One person draws a 19 kg battery out of the back of a vehicle by hand. It slides on two parallel supports; design the support.

Datum: below the battery's middle, on the 3 mm tray sheet; x runs rearwards.

- Battery: painted steel case, 244 wide, 204 long, bottom edges rounded to 6 mm. It must end up between x = -102 and 102.
- Its underside must clear a bumper whose top is 11 above the sheet.
- M5 threads lie in the floor under the sheet at x = -70 and 70, 98 to each side of the centre line. An M5 x 25 screw should grip 8 mm there.
- Across, there is room from 86 to 122 off the centre line.
- A careless push drives the battery forwards with 200 N.
- No grease. 600 a year.

Acetal slides on paint without grease and doesn't scratch it. The side view holds all the functions, so the runner is milled from 20 mm plate with a 6 mm cutter and stood on its edge. A laser won't do: acetal this thick melts and burns under it, and gives off toxic formaldehyde. Only the two screw holes are drilled afterwards, through that edge.

The track is 15 high, which carries the battery 4 mm over the bumper. In front a stop rises another 20 mm with its face at x = -102. It is 14 thick; half of a 200 N push bends it with about 3 MPa. The 3 mm radius at its foot clears the battery's 6 mm edge.

Behind, the track runs on to x = 126 and falls by 4 mm over the last 14, so the battery finds its way up when it is pushed in. The screws' countersinks are 13.2 wide, which sets the heads 1 mm below the sliding face and leaves the 8 mm of grip.

CAD program (FreeCAD, mm):

```python
"""Battery runner. Its x runs along the robot, and its y is the height: a stop in front, a ramp behind."""

import FreeCAD as App
import Part
from FreeCAD import Vector

BATTERY_SIZE = (244, 204, 193)
RUNNER_WIDTH, RUNNER_HEIGHT, RUNNER_END, RUNNER_STOP, RUNNER_RAMP, RUNNER_PITCH, RUNNER_SUNK = 20, 15, 126, (14, 20), (14, 4), (196, 140), 1
CLEAR = {3: 3.4, 4: 4.5, 5: 5.5, 6: 6.6, 8: 9, 10: 11}
SUNK = 2.24  # ISO 10642 head, in diameters
SIDES = (-1, 1)


def sink(d, wide, point, way):
    """A 90 degree countersink or lead-in, down from point, where way is up."""
    depth = (wide - d) / 2
    return Part.makeCone(d / 2, wide / 2, depth, point - way * depth, way)


RUNNER_HOLES, RUNNER_SINK = [Vector(s * RUNNER_PITCH[1] / 2, RUNNER_HEIGHT, RUNNER_WIDTH / 2) for s in SIDES], SUNK * 5 + 2 * RUNNER_SUNK

face, (thick, rise), (run, fall), top = -BATTERY_SIZE[1] / 2, RUNNER_STOP, RUNNER_RAMP, RUNNER_HEIGHT
side = [(face - thick, 0), (RUNNER_END, 0), (RUNNER_END, top - fall), (RUNNER_END - run, top), (face, top), (face, top + rise), (face - thick, top + rise)]
outline = Part.makePolygon([Vector(x, y, 0) for x, y in side + side[:1]])
runner = Part.Face(outline).extrude(Vector(0, 0, RUNNER_WIDTH))
runner = runner.makeFillet(3, [e for e in runner.Edges if e.BoundBox.ZLength > RUNNER_WIDTH / 2])

up = Vector(0, 1, 0)
for at in RUNNER_HOLES:
    runner = runner.cut(Part.makeCylinder(CLEAR[5] / 2, top, at - up * top, up))
    runner = runner.cut(sink(CLEAR[5], RUNNER_SINK, at, up))

result = runner
Part.show(result)
```
